Design the filler cap for a disinfection robot's 1 litre hydrogen peroxide tank. Staff in gloves open it daily, with about 1 N·m.

Heights are from the top face of the robot's dome. The tank's neck comes up through a 93 mm hole and ends at 15 mm; it has an outside thread M90 × 2 over its top 12.5 mm, and a bore of 84 mm. A silicone ring, 90.8 mm outside, 82 inside and 1.5 thick, seals on the neck's end and should be squeezed to 1.2. It must stay in the cap when that is off.

Three screw heads stand 2.75 mm proud of the dome, 61 mm from the centre and 9.5 mm across; the cap should hide them. Peroxide gives off oxygen, which must get out. An accessory with an M6 threaded foot may be mounted on top, in the middle; the foot is flat, 40 mm wide, and reaches up to 58 mm from the middle. We need 200 a year.

Polypropylene stands peroxide, and a mould with an unscrewing core doesn't pay at 200 a year, so the cap is turned from PP bar.

At 138 mm diameter it covers the three screw heads and gives a gloved hand a good grip. It is 20 mm high and starts 1 mm above the dome. The underside is recessed by 3 mm inside a 2 mm rim, which clears the heads by about 1.2 mm.

The M90 × 2 thread is 9.2 mm long, or more than four turns. Behind it a relief of 91 mm diameter holds the silicone ring, which snaps in past the thread. The seat above lies 1.2 mm over the neck's end when the cap is down, so the ring is squeezed by a fifth. But 1 N·m doesn't bring a solid ring that far. Over the neck's end, 820 mm², silicone of 40 Shore A takes about 0.4 MPa, or 330 N; with a friction of 0.25 on the thread and 0.7 on the ring, as dry silicone has on plastic, at a radius of 44 mm, that is 14 N·m. So the ring's designer is asked for soft closed-cell silicone sponge of the same size, which takes at most 0.025 MPa at this squeeze, or 21 N and 0.9 N·m.

The middle of the top is 3 mm thick. A 1.5 mm hole, 36 mm from the centre and so inside the ring, lets oxygen out. But the accessory can turn on its one screw, and its foot then covers this hole. So there is a second 1.5 mm hole, also 36 mm from the centre and a quarter turn away. The foot can't cover both: it reaches 20 mm to each side of its middle line, and one of the holes always lies at least 25 mm from that line. The model below doesn't show the ring. A 6.6 mm hole in the centre takes the accessory's M6 screw, and needs a plug when none is fitted.

CAD program (CadQuery, mm):

```python
"""Cap. z = 0 is its lower edge, 1 mm above the dome's top face; CAP_Z and HEAD_PLATE_Z are heights above the floor."""

import cadquery as cq

WALL = 3
CAP_D, CAP_Z, CAP_H = 138, 1320, 20
TANK_H = 118
TANK_THREAD = 90
TANK_NECK_H = 20
LINER_GAP = 1.2  # the ring, of soft silicone sponge, is squeezed to this
HEAD_PLATE_Z = 1193
HEAD_PLATE_T = 3
HEAD_PLATE_TOP = HEAD_PLATE_Z + HEAD_PLATE_T
CAP_SEAT = HEAD_PLATE_TOP + TANK_H + TANK_NECK_H + LINER_GAP - CAP_Z
CLEAR = {3: 3.4, 4: 4.5, 5: 5.5, 6: 6.6, 8: 9}


def cap_profile():
    r, thread, floor = CAP_D / 2, TANK_THREAD / 2, CAP_SEAT
    return [(0, CAP_H), (r, CAP_H), (r, 0), (r - 2, 0), (r - 2, 3), (thread, 3), (thread, floor - 3), (thread + 0.5, floor - 3), (thread + 0.5, floor), (thread - 4, floor), (thread - 4, CAP_H - WALL), (0, CAP_H - WALL)]


def make_cap():
    return (
        cq.Workplane("XZ")
        .polyline(cap_profile())
        .close()
        .revolve(360, (0, 0, 0), (0, 1, 0))
        .faces(">Z")
        .edges()
        .fillet(3)
        .faces(">Z")
        .workplane(origin=(0, 0, CAP_H))
        .hole(CLEAR[6])  # for the add-on
        .pushPoints([(0, 36), (36, 0)])
        .hole(2 * 0.75)  # vents: peroxide gives off oxygen, and the add-on's foot can't cover both
    )


result = make_cap()
```
